We need 1,200 a year of the block that ends a slide table's travel, one at each end.

Datum: the middle of its seat on the base. The seat is a recess 30.1 mm long in the direction of travel, 2.5 mm deep near the middle and 1.5 mm deep further out, to 62 mm either side. Four M6 threads wait in it, at 16 mm along the travel by 32 mm across.

The block carries two M10 x 1 adjuster bolts, 29 mm up and 53 mm either side. Their heads are 14 mm across and 8 mm long, and their striking faces stand 19 mm inward of the datum. Each must screw a further 5 mm inward and be locked from outside. One bolt takes 1300 N from a shock absorber; the other then holds the table against 687 N of thrust. Stay under 43 mm in height and 132 mm in width.

The 1300 N arrives 29 mm above the seat, so the block wants to tip: 1300 x 0.029 = 38 N m. With a base 30 mm long, the two inner screws stand 22.5 mm from the edge it tips over and carry about 0.8 kN each, which is little for an M6. The push itself goes into the wall of the recess.

I mill it from 6061-T6 bar, 30 x 124 x 40 mm, and anodise it. At this volume a plain block with holes from two sides needs no tooling.

The inner face has a 15 mm counterbore, 12 mm deep, around each adjuster, so that the 14 mm head can draw back into the block. Behind it 18 mm of M10 x 1 thread remains, and the flat outer face takes a locknut. The M6 heads sink into counterbores in the top. A 0.5 mm chamfer round the foot lets the block seat fully in its recess.

The model, in OpenSCAD:

```openscad
// Stop block. Its inner face looks toward -x.

$fn = 96;
eps = 0.01;

// the outer edges of milled pieces are broken too, but drawn sharp
LEAD_IN = 0.5;
SMALL_LEAD_IN = 0.3;
EDGE_BREAK = 0.2;
SIDES = [-1, 1];
M6_CLEAR = 6.6;
M6_CBORE = 11;
M6_CBORE_DEPTH = 6.5;
LIP_W = 124;
SEAT_Z = 37.5;
STOP_Y = 53;
STOP_Z = 66.5;
STOP_BLOCK_T = 30;
STOP_BLOCK_H = 40;
STOP_BLOCK_CHAMFER = 3.5;
STOP_SCREW_PITCH = [16, 32];
ADJUSTER_D = 10;
ADJUSTER_CBORE = 15;
ADJUSTER_CBORE_DEPTH = 12;

// What a counterbored through hole takes away below z = 0, with a chamfered mouth.
module hole(cbore, cbore_depth, d, depth, lead) {
    rotate_extrude()
        polygon([
            [0, eps],
            [cbore / 2 + lead, eps],
            [cbore / 2 + lead, 0],
            [cbore / 2, -lead],
            [cbore / 2, -cbore_depth],
            [d / 2, -cbore_depth],
            [d / 2, -depth - eps],
            [0, -depth - eps]
        ]);
}

module body() {
    half = LIP_W / 2;
    hull() {
        rotate([90, 0, 90])
            linear_extrude(STOP_BLOCK_T, center = true)
                polygon([
                    [half, LEAD_IN],
                    [half, STOP_BLOCK_H - STOP_BLOCK_CHAMFER],
                    [half - STOP_BLOCK_CHAMFER, STOP_BLOCK_H],
                    [-half + STOP_BLOCK_CHAMFER, STOP_BLOCK_H],
                    [-half, STOP_BLOCK_H - STOP_BLOCK_CHAMFER],
                    [-half, LEAD_IN]
                ]);
        // the foot, inset for the chamfer around the bottom face
        linear_extrude(LEAD_IN)
            square([STOP_BLOCK_T - 2 * LEAD_IN, LIP_W - 2 * LEAD_IN], center = true);
    }
}

difference() {
    body();

    // stop screws
    for (i = SIDES, j = SIDES)
        translate([i * STOP_SCREW_PITCH[0] / 2, j * STOP_SCREW_PITCH[1] / 2, STOP_BLOCK_H])
            hole(M6_CBORE, M6_CBORE_DEPTH, M6_CLEAR, STOP_BLOCK_H, EDGE_BREAK);

    // adjusters, from the inner face
    for (s = SIDES)
        translate([-STOP_BLOCK_T / 2, s * STOP_Y, STOP_Z - SEAT_Z])
            rotate([0, -90, 0])
                hole(ADJUSTER_CBORE, ADJUSTER_CBORE_DEPTH, ADJUSTER_D, STOP_BLOCK_T, SMALL_LEAD_IN);
}
```
